Behind a servo motor's iron rear shield sits a holding brake, and this part covers it, keeps spray out and carries the encoder within 0.15 mm of the shaft's axis. From the shield's rear face, with angles anticlockwise from the right as seen from behind: the shield has a 166 mm bore 8 mm deep, four M5 threads at 0, 90, 180 and 270 degrees and a 4 mm dowel at 252, all on a 186 mm circle; the brake is 140 mm across and reaches 39 mm back with its plug socket; the encoder sits at 56 mm on a 26 mm pilot 3 mm long, with two M3 screws on a 45 mm circle at 70 and 250 degrees, and its plug needs a 16 mm way at radius 40, 160 degrees. A cover fits over a 100 mm round, 3 mm high, from 53 mm, with four M4 screws on a 118 mm circle at 45 degrees. It warms by 60 K, must come off for service, and 1,500 are needed a year.

Centring the encoder decides most of this part. The pilot has only 0.04 mm of play in the shield, and it is turned in the same chucking as the encoder's 26 mm seat, so that the two share one axis.

It is sand-cast in grey iron like its neighbour. An aluminium pilot would outgrow the iron bore by 166 × 11e-6 = 0.0018 mm per kelvin and use up the play after 22 K, so it would bind when hot.

The room inside goes back 41 mm, past the brake's socket, and 46 mm under the encoder. An end wall, pierced only for the shaft, the plug and the encoder's screws, keeps heat and most of the lining dust from the encoder. The plug's 16 mm way stays open round the 4 mm loom and lets some dust through, so a slit silicone grommet must be pressed into it once the plug has passed. The cover's land stands 1.5 mm proud of the cast skin, so the tools clear it.

The pilot's O-ring grips when the housing is pulled. Two M5 threads in the rim, at 18 and 198 degrees, take two of its own screws as jacks.

The model, in OpenSCAD:

```openscad
// Brake housing.

$fn = 96;
FINE = 120;  // facets of the turned faces
FEW = 32;  // facets of the screw holes
SAG = 0.03;  // of the facets in a rounded corner
eps = 0.01;

BODY_END_AT = 321;
PILOT_L = 7;
GLAND_DEPTH = 1.5;
GLAND_W = 2.8;
GLAND_FROM = 2;
DOWEL_HOLE = 4.5;
LEAD_IN = 0.5;
PITCH = 0.7;  // M4
TAP_DRILL = 3.3;  // M4
CLEARANCE = 5.5;  // M5
CHIP_ROOM = 2.5;  // pitches drilled beyond a blind thread
CAST_R = 3;
SIGNAL_WAY = 160;
CASE_SEAT_D = 166;
CASE_PLAY = 0.04;
CASE_D = 169;
CASE_BORE = 158;
CASE_R = 8;
CASE_DRAFT = 2;
CASE_ROOM_AT = 362;
CASE_DISH_AT = 367;
CASE_END_AT = 374;
CASE_LAND_D = 134;
CASE_STEP = 1.5;  // machined faces stand so far off the cast skin
CASE_RIM_D = 180;
CASE_RIM_T = 7;
CASE_PCD = 186;
CASE_LUG = 14;
CASE_SCREW = 5;
JACK_ANGLE = 18;  // two of its own screws jack it off its O-ring
CASE_DOWEL_ANGLE = 252;
PLATFORM_D = 100;
PLATFORM_H = 3;
LOOM_WAY_D = 16;  // passes the encoder's plug
LOOM_WAY_R = 40;
COVER_PCD = 118;
COVER_SCREW = 4;
COVER_THREAD = 7.5;
ENCODER_AT = CASE_END_AT + PLATFORM_H;
ENCODER_TURN = SIGNAL_WAY - 90;  // its socket faces the loom
ENCODER_PILOT_D = 26;
ENCODER_PCD = 45;
ENCODER_SCREW = 3;

CASE_SPOTS = [0, 90, 180, 270];
JACK_SPOTS = [JACK_ANGLE, JACK_ANGLE + 180];
COVER_SPOTS = [45, 135, 225, 315];
ENCODER_SPOTS = [ENCODER_TURN, ENCODER_TURN + 180];

// All lugs, in order round the rim.
LUG_SPOTS = [
    CASE_SPOTS[0], JACK_SPOTS[0], CASE_SPOTS[1], CASE_SPOTS[2],
    JACK_SPOTS[1], CASE_DOWEL_ANGLE, CASE_SPOTS[3]
];

end = CASE_END_AT - BODY_END_AT;
top = ENCODER_AT - BODY_END_AT;
dish = CASE_DISH_AT - BODY_END_AT;
room = CASE_ROOM_AT - BODY_END_AT;
seat = ENCODER_PILOT_D / 2;

function polar(r, angle) = r * [cos(angle), sin(angle)];
function lean(height, angle = CASE_DRAFT) = height * tan(angle);
function drill_depth(thread) = round(10 * (thread + CHIP_ROOM * PITCH)) / 10;
function unit(v) = v / norm(v);
function flat(corner) = [corner[0], corner[1]];

function arc(centre, r, start, sweep, steps) =
    [for (k = [0 : steps]) centre + polar(r, start + sweep * k / steps)];

// The arc of radius r that rounds corner p between its neighbours a and b.
function rounded(a, p, b, r) =
    let (
        u = unit(a - p),
        v = unit(b - p),
        half = acos(u * v) / 2,
        centre = p + unit(u + v) * r / sin(half),
        from = p + u * r / tan(half) - centre,
        to = p + v * r / tan(half) - centre,
        start = atan2(from[1], from[0]),
        sweep = atan2(from[0] * to[1] - from[1] * to[0], from * to),
        steps = ceil(abs(sweep) / (2 * acos(1 - SAG / r)))
    )
    arc(centre, r, start, sweep, steps);

// A profile through corners [r, z]; a third number rounds that corner.
module contour(corners) {
    n = len(corners);
    polygon([
        for (i = [0 : n - 1])
            let (p = flat(corners[i]))
            each len(corners[i]) == 3
                ? rounded(flat(corners[(i + n - 1) % n]), p, flat(corners[(i + 1) % n]), corners[i][2])
                : [p]
    ]);
}

module spots(d, angles) {
    for (angle = angles)
        rotate([0, 0, angle])
            translate([d / 2, 0, 0])
                children();
}

module hole(d, from, to) {
    translate([0, 0, from - eps])
        cylinder(h = to - from + 2 * eps, d = d);
}

// The room of a blind tapped hole that goes down from z = 0.
module tapped(d, thread) {
    hole(d, -thread + eps, 0);
    hole(TAP_DRILL, -drill_depth(thread) + eps, 0);
}

// The skin of a spigot from its tip to its root at z = 0, with the groove of its O-ring.
function pilot(d, seat, length) =
    let (r = d / 2, root = seat / 2 - GLAND_DEPTH)
    [
        [r - LEAD_IN, -length],
        [r, -length + 2 * LEAD_IN],
        [r, -GLAND_FROM - GLAND_W],
        [root, -GLAND_FROM - GLAND_W],
        [root, -GLAND_FROM],
        [r, -GLAND_FROM],
        [r, 0]
    ];

// The outline of the rim and its filleted lugs, drawn in by inset.
function lugged_rim(inset) =
    let (
        n = len(LUG_SPOTS),
        r = 2 * CAST_R,
        mid = CASE_PCD / 2,
        far = CASE_RIM_D / 2 + r,
        near = CASE_LUG / 2 + r,
        turn = acos((far * far + mid * mid - near * near) / (2 * far * mid)),
        way = atan2(far * sin(turn), mid - far * cos(turn)),
        sweep = 180 - turn - way
    )
    [
        for (i = [0 : n - 1])
            let (
                a = LUG_SPOTS[i],
                next = i < n - 1 ? LUG_SPOTS[i + 1] : LUG_SPOTS[0] + 360,
                gap = next - a - 2 * turn,
                lug = arc(polar(mid, a), CASE_LUG / 2 - inset, a + way - 180, 360 - 2 * way, 16),
                steps = ceil(gap / 3)
            )
            each concat(
                arc(polar(far, a - turn), r + inset, a + 180 - turn, -sweep, 8),
                [for (k = [1 : 15]) lug[k]],
                arc(polar(far, a + turn), r + inset, a - way, -sweep, 8),
                [for (k = [1 : 1 : steps - 1]) polar(CASE_RIM_D / 2 - inset, a + turn + gap * k / steps)]
            )
    ];

module case_rim() {
    low = lugged_rim(0);
    high = lugged_rim(lean(CASE_RIM_T));
    n = len(low);

    difference() {
        polyhedron(
            points = concat(
                [for (p = low) [p[0], p[1], 0]],
                [for (p = high) [p[0], p[1], CASE_RIM_T]]
            ),
            faces = concat(
                [[for (i = [0 : n - 1]) i]],
                [[for (i = [0 : n - 1]) 2 * n - 1 - i]],
                [for (i = [0 : n - 1]) [i, i + n, (i + 1) % n + n]],
                [for (i = [0 : n - 1]) [i, (i + 1) % n + n, (i + 1) % n]]
            )
        );
        union() {
            hole(CASE_BORE + 2, 0, CASE_RIM_T);
            spots(CASE_PCD, CASE_SPOTS)
                hole(CLEARANCE, 0, CASE_RIM_T, $fn = FEW);
            spots(CASE_PCD, JACK_SPOTS)
                hole(CASE_SCREW, 0, CASE_RIM_T, $fn = FEW);
            spots(CASE_PCD, [CASE_DOWEL_ANGLE])
                hole(DOWEL_HOLE, 0, CASE_RIM_T, $fn = FEW);
        }
    }
}

// The cast skin of the brake housing, from the rim up to the cover's land; z = 0 is the face on the rear shield.
function case_outside() =
    let (foot = CASE_RIM_T + CASE_STEP, top = end - CASE_STEP)
    [
        [CASE_D / 2 + CAST_R + LEAD_IN, foot],
        [CASE_D / 2, foot, CAST_R],
        [CASE_D / 2 - lean(top - foot), top, CASE_R],
        [CASE_LAND_D / 2 + CASE_STEP, top],
        [CASE_LAND_D / 2, top + CASE_STEP]
    ];

// Its cast room, from the dish under the encoder out to the pilot's tip.
function case_inside() = [
    [PLATFORM_D / 2, dish, CAST_R],
    [PLATFORM_D / 2 + dish - room, room, CAST_R],
    [CASE_BORE / 2 - lean(room + PILOT_L), room, CAST_R],
    [CASE_BORE / 2, -PILOT_L]
];

module case_body() {
    difference() {
        rotate_extrude($fn = FINE)
            contour(concat(
                pilot(CASE_SEAT_D - CASE_PLAY, CASE_SEAT_D, PILOT_L),
                [[CASE_D / 2 + CAST_R + LEAD_IN, 0]],
                case_outside(),
                [
                    [PLATFORM_D / 2, end],
                    [PLATFORM_D / 2, top - LEAD_IN],
                    [PLATFORM_D / 2 - LEAD_IN, top],
                    [seat + LEAD_IN, top],
                    [seat, top - LEAD_IN],
                    [seat, dish]
                ],
                case_inside()
            ));
        union() {
            spots(ENCODER_PCD, ENCODER_SPOTS)
                hole(ENCODER_SCREW, dish, top, $fn = FEW);
            spots(2 * LOOM_WAY_R, [SIGNAL_WAY])
                hole(LOOM_WAY_D, room, top);
            translate([0, 0, end])
                spots(COVER_PCD, COVER_SPOTS)
                    tapped(COVER_SCREW, COVER_THREAD, $fn = FEW);
        }
    }
}

union() {
    case_rim();
    case_body();
}
```
